The gear train of a toy-sized track drive has two equal intermediate steps. One piece, used in both, takes the motion from a small pinion and passes it on at a third of the speed. Axial sizes count from the piece's inner end.
- Driver: 10 teeth, module 0.5, 20 degrees, shifted out by 0.3 module, 10 mm away; its teeth cover 0.1 to 3.5 mm.
- Driven wheel: module 0.5, 30 or 36 teeth, shifted in by 0.3 module, 10 or 11.5 mm away; it lies from 3.7 to 6.2 mm.
- It turns on a fixed 2 mm steel pin, between walls at -0.2 and 7.0 mm. The case leaves a radius of 10.4 mm.
- Worst torque: 0.018 N m with the motor stalled. Speed: up to 3,030 rpm, greased.
- Quantity: 200,000 a year.

A third of the speed from a 10-tooth driver means a 30-tooth wheel, and the driven wheel's centres call for a 10-tooth pinion. Moulded as one piece, the two need no joint to carry the torque. Acetal runs on a steel pin with little grease, so there is no bush: the bore is 2.2 mm.

The wheel is 2.5 mm thick, from 0.4 to 2.9 mm, within the driver's teeth. The pinion goes on to 6.8 mm and covers the driven wheel fully. A 4 mm hub, 0.4 mm high, keeps the wheel's face off the wall.

The pinion's teeth are shifted out by 0.3 module. That thickens their roots and leaves 0.9 mm of wall round the bore. The wheel is shifted in by as much, so the centres stay standard. At stall the pinion carries 0.018 / 0.0025 = 7 N. On 2.5 mm of face, with a tooth factor of 0.25, that is about 23 MPa.

CAD program (build123d, mm):

```python
"""Track cluster gear."""

import math
from functools import cache
from build123d import *

DRAFT = 0.6  # degrees
UP = (Align.CENTER, Align.CENTER, Align.MIN)
GRIP = 10
MODULE = 0.5
SHIFT, ADDENDUM, DEDENDUM, BACKLASH = 0.3, 0.9, 1.25, 0.08  # in modules; pinions are shifted out, wheels in
PINION_Z = 10
CLUSTER_Z = 30
WORM_WHEEL_Z = 21
PIN_BORE = 2.2
HUB_D = 4
HUB_L = 0.4
WHEEL_T = 2.5
CLUSTER_L = 6.8


def polar(radius, angle, centre=(0, 0)):
    return centre[0] + radius * math.cos(math.radians(angle)), centre[1] + radius * math.sin(math.radians(angle))


def lean(height):
    return abs(height) * math.tan(math.radians(DRAFT))


def level(z):
    return Plane.XY.offset(z)


def outline(*corners):
    with BuildSketch(mode=Mode.PRIVATE) as shape:
        Polygon(*corners, align=None)
    face = shape.face()
    return Sketch([face if face.normal_at().Z > 0 else -face])


def teeth(count, module=MODULE, shift=-SHIFT, form=(ADDENDUM, DEDENDUM, BACKLASH)):
    """An involute gear outline, 20 degrees, with a tooth on +x."""
    pressure, pitch, (addendum, dedendum, backlash) = math.radians(20), module * count / 2, form
    base, tip, root = pitch * math.cos(pressure), pitch + module * (addendum + shift), pitch - module * (dedendum - shift)
    involute = lambda a: math.tan(a) - a
    half = lambda r: math.degrees((math.pi / 2 + 2 * shift * math.tan(pressure) - backlash) / count + involute(pressure) - involute(math.acos(min(base / r, 1))))
    foot = base if base > root + 0.1 * module else root
    flank = [foot, 0.6 * foot + 0.4 * tip, tip]
    with BuildSketch(mode=Mode.PRIVATE) as shape:
        with BuildLine() as line:
            for way in (1, -1):
                ThreePointArc(*(polar(r, way * half(r)) for r in flank))
                if foot > root:
                    Line(polar(root, way * half(foot)), polar(foot, way * half(foot)))
            CenterArc((0, 0), tip, -half(tip), 2 * half(tip))
            CenterArc((0, 0), root, half(foot), 360 / count - 2 * half(foot))
            add([edge.rotate(Axis.Z, k * 360 / count) for edge in line.edges() for k in range(1, count)])
        make_face()
    face = shape.face()
    return Sketch([face if face.normal_at().Z > 0 else -face])


def bore(d, mouth, end):
    """A bore along z with a lead-in at its mouth, in the part being built. A long one is drafted, and has d in its middle."""
    r, inside, taper = d / 2, mouth + math.copysign(0.3, end - mouth), lean(end - mouth) / 2 if abs(end - mouth) > GRIP else 0
    revolve(Plane.XZ * outline((0, mouth), (r + taper + 0.17, mouth), (r + taper, inside), (r - taper, end), (0, end)), Axis.Z, mode=Mode.SUBTRACT)


def cluster(wheel_teeth, wheel_t, length):
    """A wheel and a pinion in one, running free on a pin."""
    with BuildPart() as gear:
        Cylinder(HUB_D / 2, HUB_L, align=UP)
        extrude(level(HUB_L) * teeth(wheel_teeth, shift=0 if wheel_teeth == WORM_WHEEL_Z else -SHIFT), wheel_t)
        extrude(level(HUB_L + wheel_t) * teeth(PINION_Z, shift=SHIFT), length - HUB_L - wheel_t)
        bore(PIN_BORE, length, 0)
    return gear.part


@cache
def make_track_cluster():
    return cluster(CLUSTER_Z, WHEEL_T, CLUSTER_L)


result = make_track_cluster()
```
